This short shaft carries one driven wheel of a pallet shuttle, 300 a year, and joins it to the cross shaft; positions run outward from the outer face of the bearing housing's flange, beyond which the housing's nose reaches to 17. Two tapered bearings of 35 mm bore lie at −75 to −57 and −9 to 9, with 9 mm long seal sleeves outside them, and an M35 × 1.5 locknut at −92 to −84 clamps the row against a shoulder at 18. The wheel, bore 30 with a keyway for 8 mm keys, sits from 52 to 86 and is held by an M12 screw and washer, and a coupling sleeve, bore 25 and keyed alike, covers −125 to −93. The tyre brings 4.3 kN at 77, the drive up to 84 N·m, and a chain pulls the coupling with 2.2 kN at −135.5.

The bearing row, the wheel and the coupling set the steps: a 25 spigot, the M35 thread, a 35.01 journal, a 43 collar from 18 to 52 and a 30 wheel seat. One turned piece, 210.5 long, keeps them concentric.

Bending is greatest at the outer bearing. Its load centre is about 71 from the tyre's, so 4.3 kN × 71 = 305 N·m gives 72 MPa in the journal. The shoulder sees 60 MPa; it has a fillet of 2.5 because the load reverses with every turn. At the spigot's root the chain adds 2.2 kN × 42.5 = 94 N·m, or 61 MPa, if the cross shaft gives no support. Heat-treated 42CrMo4 bar has margin for notches and key seats.

The wheel seat ends 0.5 inside the hub, so that the washer clamps the wheel and not the shaft. Both key seats, 25 long, lie in line.

The model, in FreeCAD:

```python
"""Drive stub."""

import math
import FreeCAD as App
import Part
from FreeCAD import Vector

KEYWAY = {20: (6, 3.5, 2.8), 25: (8, 4, 3.3), 30: (8, 4, 3.3)}  # DIN 6885: width, depth in the shaft, depth in the hub
KEY_L, KEY_H = 25, 7
WHEEL_X = 412
FLANGE_X, CARTRIDGE_L = 360, 84
THREAD_L = 10
THREAD_X = FLANGE_X - CARTRIDGE_L - 9
SPIGOT_D, SPIGOT_L = 24.98, 32
SLEEVE_X = THREAD_X - SPIGOT_L
TAPER = (35, 62, 18)
NOSE_L = 17
SEAL_SINK = 1
STUB_D = 35.01
STUB_COLLAR_D = 43
STUB_FILLET = 2.5
STUB_SHOULDER = NOSE_L + SEAL_SINK
WHEEL_SEAT_D, WHEEL_SEAT_L, WHEEL_THREAD = 29.98, 34, 24


def half_section(points):
    """The half section of a round piece, from (radius, z) corners; a third number rounds a square corner."""
    corners = [Vector(point[0], 0, point[1]) for point in points]
    edges = []
    start = last = corners[0]
    for i in range(1, len(points)):
        corner = corners[i]
        if len(points[i]) > 2:
            radius = points[i][2]
            after = corners[(i + 1) % len(corners)]
            a = corner + (corners[i - 1] - corner).normalize() * radius
            b = corner + (after - corner).normalize() * radius
            center = a + b - corner
            middle = center + (corner - center).normalize() * radius
            edges.append(Part.LineSegment(last, a).toShape())
            edges.append(Part.Arc(a, middle, b).toShape())
            last = b
        else:
            edges.append(Part.LineSegment(last, corner).toShape())
            last = corner
    edges.append(Part.LineSegment(last, start).toShape())
    return Part.Face(Part.Wire(edges))


def cone_height(d):
    """Height of a 140 degree drill's point."""
    return d / 2 / math.tan(math.radians(70))


def tapped_section(d, pitch, depth):
    """A blind thread from z = 0 down, with the tap drill's hole three pitches deeper."""
    core, floor = d - pitch, -depth - 3 * pitch
    return half_section([(0, 0), (d / 2, 0), (d / 2, -depth), (core / 2, -depth), (core / 2, floor), (0, floor - cone_height(core))])


def slot(place, length, width, depth):
    r, h = width / 2, (length - width) / 2
    a, b = place + Vector(0, -r, -h), place + Vector(0, -r, h)
    c, d = place + Vector(0, r, h), place + Vector(0, r, -h)
    outline = Part.Wire([
        Part.LineSegment(a, b).toShape(),
        Part.Arc(b, place + Vector(0, 0, length / 2), c).toShape(),
        Part.LineSegment(c, d).toShape(),
        Part.Arc(d, place + Vector(0, 0, -length / 2), a).toShape(),
    ])
    return Part.Face(outline).extrude(Vector(depth, 0, 0))


def key_place(d, z):
    """The floor of the key seat in a shaft of nominal size d, on its +x side."""
    return Vector(d / 2 - KEYWAY[d][1], 0, z)


def key_seat(d, z):
    return slot(key_place(d, z), KEY_L, KEYWAY[d][0], KEY_H)


THREAD_Z, SLEEVE_Z, WHEEL_Z = THREAD_X - FLANGE_X, SLEEVE_X - FLANGE_X, WHEEL_X - FLANGE_X
STUB_END = WHEEL_Z + WHEEL_SEAT_L - 0.5
SPIGOT_KEY_Z, WHEEL_KEY_Z = SLEEVE_Z + SPIGOT_L / 2, WHEEL_Z + WHEEL_SEAT_L / 2


def inner_end(driven, thread, journal):
    """From the inner end to the journal: keyed spigot and locknut thread."""
    r, t = SPIGOT_D / 2, thread / 2
    spigot = [(r - 1, SLEEVE_Z), (r, SLEEVE_Z + 1), (r, THREAD_Z)] if driven else []
    return [*spigot, (t - 1, THREAD_Z), (t, THREAD_Z + 1), (t, THREAD_Z + THREAD_L), (journal / 2, THREAD_Z + THREAD_L + 1)]


def stub_journal(driven):
    return [*inner_end(driven, TAPER[0], STUB_D), (STUB_D / 2, STUB_SHOULDER, STUB_FILLET), (STUB_COLLAR_D / 2, STUB_SHOULDER)]


def wheel_seat_outline():
    r = WHEEL_SEAT_D / 2
    return [(STUB_COLLAR_D / 2, WHEEL_Z), (r, WHEEL_Z, 0.5), (r, STUB_END - 1), (r - 1, STUB_END)]


driven = True

outline = stub_journal(driven) + wheel_seat_outline()
section = half_section([(0, outline[0][1]), *outline, (0, STUB_END)])
stub = section.revolve(Vector(0, 0, 0), Vector(0, 0, 1), 360)
thread = tapped_section(12, 1.75, WHEEL_THREAD).revolve(Vector(0, 0, 0), Vector(0, 0, 1), 360)
stub = stub.cut(thread.translated(Vector(0, 0, STUB_END)))
stub = stub.cut(key_seat(30, WHEEL_KEY_Z))
if driven:
    stub = stub.cut(key_seat(25, SPIGOT_KEY_Z))

result = stub
Part.show(result)
```
